Three loose blades hang under a spinning disc in a robotic mower, and owners replace them a few times a season. Each pivots on a shoulder 6 mm across and 1 mm long, 94 mm from the disc's axis, between the disc and a screw head 11 mm across. The disc is 208 mm across and turns at 2,500 rpm, in either direction. The blades must cut a circle of at least 220 mm inside a guard of 127 mm inner radius, and must give way when they hit a stone. Wet grass all day. New mowers take 24,000 a year, plus spares.

The blade is a consumable, so it should be cheap, thin and sharp. I shear it from 0.61 mm strip of stainless 420, which hardens well and stands wet grass, then harden it and grind the edges.

It is 35 x 18 mm with the hole 9 mm from one end, so the tip reaches 120 mm from the axis. That cuts 240 mm and leaves 7 mm to the guard. Folded back by a stone, it stands only 2 mm outside the disc.

The hole is 6.3 mm on the 6 mm shoulder, and the thickness leaves 0.4 mm of play, so it swings freely and flies outward by itself. It weighs under 3 g and pulls with about 18 N, some 5 MPa on the hole's edge. Both long edges are ground at 20 degrees, so it cuts whichever way the disc turns.

The model, in FreeCAD:

```python
"""Blade. Both long edges are ground, so that it cuts either way round."""

import math
import FreeCAD as App
import Part
from FreeCAD import Vector

BLADE_L = 35
BLADE_W = 18
BLADE_T = 0.61
BLADE_EYE = 9
BLADE_HOLE_D = 6.3
BLADE_BEVEL = 20


def mirrored(half):
    """The corners of a half outline, and those across x = 0."""
    return [*half, *((-x, *rest) for x, *rest in reversed(half))]


BLADE_LAND = 0.05

back = BLADE_W / 2 - (BLADE_T - BLADE_LAND) / math.tan(math.radians(BLADE_BEVEL))
corners = mirrored([(BLADE_W / 2, 0), (BLADE_W / 2, BLADE_LAND), (back, BLADE_T)])
points = [Vector(-BLADE_EYE, u, v) for u, v in corners]
blade = Part.Face(Part.makePolygon(points + points[:1])).extrude(Vector(BLADE_L, 0, 0))
blade = blade.cut(Part.makeCylinder(BLADE_HOLE_D / 2, BLADE_T + 2, Vector(0, 0, -1)))

result = blade
Part.show(result)
```
